- Job: the axle on which a robot's tool tilts. A bevel wheel inside a closed dome turns it, and a link on each end carries the tool.
- Datum: the middle of the axle, z along it.
- Bevel wheel: bore 12, with a hole for a 3 mm spring pin at z = 19.
- Two ball bearings 12 x 21 x 5, from z = ±27 to ±32, each held from outside by a 12 x 1 retaining ring.
- Two shaft seals for 12 mm, from z = ±33.5 to ±37.5.
- Two clamped links, bore 12, from z = ±45 to ±55, each with a 3 mm spring pin at its middle, parallel to the wheel's pin.
- Assembly: the wheel is already in the dome when the axle is pushed in from one side.
- Torque: 12.5 Nm, reversing.
- Food-grade grease inside, wiping outside. 300 a year.

Since the axle slides through the dome and the wheel from one side, it can have no shoulder. It is one plain 12 mm bar, 110 long, and everything on it is located by rings, pins and clamps. The ends are chamfered, but each seal must also pass the hole of a link's pin, whose edge would cut its lip. So the seals are slid on over a thin sleeve that covers the axle's end and that hole.

12.5 Nm twist a 12 mm bar to 37 MPa. At the edge of a cross hole this becomes a pull of about four times as much, near 150 MPa, against a yield of 600 MPa for hardened and tempered 420. As the torque reverses, fatigue sets the limit there: about 300 MPa, which is half of this bar's tensile strength of 800 MPa, less a quarter for surface and size. That leaves a factor of two. This steel also resists wiping.

Three 3 mm holes cross the axle in the same direction, at z = 19 and ±50. The wheel's pin carries 12.5 Nm / 12 mm = 1.04 kN in each of its two shear planes.

Two grooves, 1.1 wide and 11.5 across, begin at z = ±32, right behind the bearings. The axle is turned, drilled, ground to 12 h6 and blackened. The grinding takes off the spiral marks of turning, which would carry grease out under the seals; their tracks need Ra 0.2 to 0.8.

CAD program (CadQuery, mm):

```python
"""Tilt axle."""

import cadquery as cq

AXLE_PIN = 19
AXLE_D = 12
AXLE_SEAT = 27
LINK_Y = 45
LINK_T = 10
LEAD = 0.5  # lead-in chamfer

end, r, groove = LINK_Y + LINK_T, AXLE_D / 2, AXLE_SEAT + 5

axle = (
    cq.Workplane("XY")
    .circle(r)
    .extrude(end, both=True)
    .faces("<Z or >Z")
    .edges()
    .chamfer(LEAD)
)

# grooves to DIN 471
ring = cq.Workplane("XY").workplane(offset=groove).circle(r + 1).circle(5.75).extrude(1.1)
axle = axle.cut(ring).cut(ring.mirror("XY"))

pins = (
    cq.Workplane("XZ")
    .pushPoints([(0, z) for z in (AXLE_PIN, -LINK_Y - LINK_T / 2, LINK_Y + LINK_T / 2)])
    .circle(3 / 2)
    .extrude(AXLE_D, both=True)
)
result = axle.cut(pins)
```
